This piece carries the spindle of a filler-wire spool beside a robot's shoulder. Origin is the spindle's axis, x forward, z up.

The spindle is 35 mm in diameter and butts on the outer face, held by an M12 screw from behind. The spool's middle is 204 mm out from that face. The piece bolts against a flat steel bracket with two M8 screws at x = 126, z = 54 and 84; they come from the robot's side and screw into this piece, without nuts. The bracket's flat begins at x = 91, sloping to 108 at its top, reaches at least from z = 27 to 102, and bends outward from x = 155. Another M8 screw holds the bracket itself at x = 148, z = 36, with its head and 16 mm washer on the face that this piece lies against. A motor case fills x = 117 to 247 and z = −105 to 25.

Design for 340 N downward at the spool: a full one, with somebody leaning on it. Shop air, some spatter, 1,500 a year.

The load hangs far out to the side, so twist governs: 340 N × 0.209 m = 71 N m. A flat plate of S235, 10 mm thick, is laser-cut and needs no bending or welding.

From the spindle it rises forward over the motor, passing 10 mm above the case. It ends at x = 140, where its rounded corner clears the washer of the bracket's own screw by 0.6 mm. The play of the holes can use that up, so the plate is pushed rearward before its two screws are tightened. The narrowest part before the screws is about 74 mm high. There the twist gives 71,000/(0.305 × 74 × 10²) = 31 MPa of shear, and the bending adds 4 MPa, far below yield.

The two M8 holes are tapped through the plate, so the screws need no nuts and get 10 mm of thread. The upper one carries about 1.3 kN as the plate pries on its lower edge. A 13.5 mm hole takes the spindle's screw, with the plate's rear and lower edges 38 mm from its centre, to back the spindle's full face.

CAD program (CadQuery, mm):

```python
"""Spool arm. Here the spindle's axis lies at x = -22, z = 470; y points outward, and the outer face is at y = 33."""

import cadquery as cq

BOSS_LEFT = 15
SPOOL_T = 8
SPOOL_ARM_T = 10
SPOOL_ARM = [(-60, 432, 30), (14, 432, 20), (70, 505, 20), (118, 505, 5), (118, 566, 5), (28, 607, 8), (-60, 520, 30)]
SPOOL_ARM_SCREWS = [(104, 524), (104, 554)]
SPOOL_ARM_THREAD = 8
SPINDLE_AT = (-22, 470)
SPINDLE_CLEARANCE = 13.5

inner = BOSS_LEFT + SPOOL_T

arm = (
    cq.Workplane("XZ", origin=(0, inner, 0))
    .polyline([(x, z) for x, z, _ in SPOOL_ARM])
    .close()
    .extrude(-SPOOL_ARM_T)
)
for x, z, radius in SPOOL_ARM:
    corner = cq.selectors.NearestToPointSelector((x, inner + SPOOL_ARM_T / 2, z))
    arm = arm.edges("|Y").edges(corner).fillet(radius)

arm = arm.pushPoints(SPOOL_ARM_SCREWS).hole(SPOOL_ARM_THREAD)
arm = arm.pushPoints([SPINDLE_AT]).hole(SPINDLE_CLEARANCE)

result = arm
```
